A pivot boss, 105 mm in diameter and 111.5 mm high, stands on the flat 12 mm plate that closes a boom's box section. It needs bracing sideways, on both flanks. The boss's axis and the plate's outer face are the datum.

Under the plate, the box's side walls lie between 147.5 and 159.5 mm from the axis, and the plate ends at 159.5 mm. The swing cylinder loads the boss sideways with up to 43 kN, acting 65 mm above the plate, in both directions. The boom is painted and works outdoors. With two bosses on each boom, 120 of these are needed a year.

The sideways force tries to rock the boss and bend the thin plate under it. A triangular rib carries it out to the side wall, where the box is stiff.

The foot is 98 mm long. Starting at the boss, it ends 150.5 mm from the axis: over the wall, and 9 mm short of the plate's edge, which leaves room for the weld to wrap round. The back is 88 mm high, so it reaches above the line of the force at 65 mm.

Rocking amounts to 43 × 0.065 = 2.8 kN m. The thin plate helps little, so take it that the two ribs bear on the walls alone, with their outer ends 300 mm apart: 2.8 / 0.3 = 9.3 kN on each. That bends a rib hardest 18 mm from its outer end, where it is 32 mm high: 9.3 × 18 = 167 N m on a section of 32 × 12 mm, or 82 MPa, against a yield of 355 MPa. So 12 mm S355, the same as the plate, is plenty.

Both tips are cut off 16 mm wide, because a sharp point would burn away in welding. The shape is laser cut and needs no further work.

The model, in build123d:

```python
"""Side gusset, drawn flat: x runs outward along its foot from the boss's flank, 52.5 mm from the boss's axis,
y runs up the boss from the plate's outer face, and the middle of its thickness, z = 6, lies in line with that axis."""

from build123d import *

PLATE_12 = 12
GUSSET_HEIGHT, GUSSET_LENGTHS = 88, {"front": 270, "rear": 126, "side": 98}


def outline(*corners):
    """A plate's outline through corners (x, y) or (x, y, radius)."""
    points = [c[:2] for c in corners]
    turning = sum(a[0] * b[1] - b[0] * a[1] for a, b in zip(points, points[1:] + points[:1]))
    with BuildSketch() as shape:
        Polygon(*(points if turning > 0 else points[::-1]), align=None)
        for x, y, *radius in corners:
            if radius:
                fillet(shape.vertices().sort_by_distance((x, y, 0))[0], radius[0])
    return shape.sketch


def plate(shape, thickness, holes=()):
    """A cut plate on z = 0, with through holes (x, y, diameter)."""
    with BuildPart() as part:
        extrude(shape, amount=thickness)
        for x, y, diameter in holes:
            with Locations((x, y)):
                Hole(diameter / 2)
    return part.part


length = GUSSET_LENGTHS["side"]
height = GUSSET_HEIGHT
thickness = PLATE_12
toe = 16

result = plate(outline((0, 0), (length, 0), (length, toe), (toe, height), (0, height)), thickness)
```
